Twelve of these a year close the front of an underwater glider's pressure hull. The joint is made once and never opened.

Measure from the nose's base, where it is 200 mm across:

- The outside follows a half ellipse 600 mm long. This part starts at 420 and ends at the point.
- The length behind offers a bore 132 mm in diameter, from 398 to 420, with a 0.5 mm lead-in and a flat face outside it.
- A compass on the axis needs a clear radius of 36 mm as far as 515.
- The glider needs fixed trim weight far forward: at least 0.6 kg beyond 520.
- Seawater presses with 15.1 MPa; the inside is near vacuum.
- No leak is allowed in 4000 hours at sea.

The trim weight can be the hull itself. I turn the tip from a 6061-T6 billet and stop the bore at 527, which leaves 73 mm of solid metal. That cap holds 268 cm³, or 0.72 kg, and no ballast has to be fastened in.

Behind it the hollow is a plain cone, 61.5 mm in radius at 440 and 42 at the floor. It clears the compass and is simple to bore.

A 20 mm spigot enters the bore with 0.1 mm of radial play for epoxy. Behind the glue, a groove with its floor 1.55 mm below the bore holds a 2 mm O-ring. The sea only pushes this joint shut: 15.1 MPa on a 71.4 mm radius gives 242 kN, and the shoulder carries it at about 114 MPa. The outside is anodised and painted.

The part in build123d (millimetres):

```python
"""Nose tip."""

import math
from build123d import *

LEAD_IN = 0.5
HULL_R = 100
NOSE_L = 600
WALL = 7.5  # of the hull's straight part, behind the nose; nothing in the tip is cut to it
NOSE_SEAMS = (175, 420)  # three lengths, turned inside and out and bonded, with their seams filled and painted over
NOSE_INSIDE_R = HULL_R - WALL  # for the lengths behind, whose wall thins with the radius; the tip has a plain cone instead
NOSE_SEATS = (89.5, 66)
NOSE_SPIGOT_L = 20
NOSE_SPIGOT_T = 4.5
GLUE_PLAY = 0.1
NOSE_GROOVE_AT = 15
NOSE_GROOVE = (2.7, 1.55)
TIP_FLOOR_AT, TIP_FLOOR_R = 527, 42  # the solid tip is fixed ballast


def grooved(r, places, root_d, width):
    """Points (radius, height) up a shank with O-ring grooves at those heights."""
    return [(radius, z + side * width / 2) for z in places for side, radius in ((-1, r), (-1, root_d / 2), (1, root_d / 2), (1, r))]


def on_nose(u, r=HULL_R):
    """The point at that station on the nose's skin, or on the inside of its wall."""
    return u, r * math.sqrt(1 - (u / NOSE_L) ** 2)


def nose_spigot(k, grooves=(NOSE_GROOVE_AT,)):
    """From the shoulder at that seam, over glue land and groove to the spigot's bore."""
    seam, seat_r = NOSE_SEAMS[k], NOSE_SEATS[k]
    r, end = seat_r - GLUE_PLAY, seam - NOSE_SPIGOT_L
    walls = [(seam - u, radius) for radius, u in grooved(r, grooves, 2 * (seat_r - NOSE_GROOVE[1]), NOSE_GROOVE[0])]
    return [on_nose(seam), (seam, r), *walls, (end + LEAD_IN, r), (end, r - LEAD_IN), (end, seat_r - NOSE_SPIGOT_T)]


def tip_hollow():
    return [(NOSE_SEAMS[1] + NOSE_SPIGOT_L, NOSE_SEATS[1] - NOSE_SPIGOT_T), (TIP_FLOOR_AT, TIP_FLOOR_R)]


def nose_section(*runs):
    """Runs of corners lead from the skin's aft edge round the inside to its fore edge; between them the wall follows the skin."""
    curves = [(HULL_R, runs[0][0], runs[-1][-1])] + [(NOSE_INSIDE_R, a[-1], b[0]) for a, b in zip(runs, runs[1:])]
    with BuildSketch() as section:
        with BuildLine():
            for run in runs:
                Polyline(*run)
            for r, aft, fore in curves:
                start, end = (math.degrees(math.acos(u / NOSE_L)) for u, _ in (fore, aft))
                EllipticalCenterArc((0, 0), NOSE_L, r, start, arc_size=end - start)
        make_face()
    return section.sketch


with BuildPart() as tip:
    revolve(nose_section([*nose_spigot(1), *tip_hollow(), (TIP_FLOOR_AT, 0), on_nose(NOSE_L)]), Axis.X)

result = tip.part
```
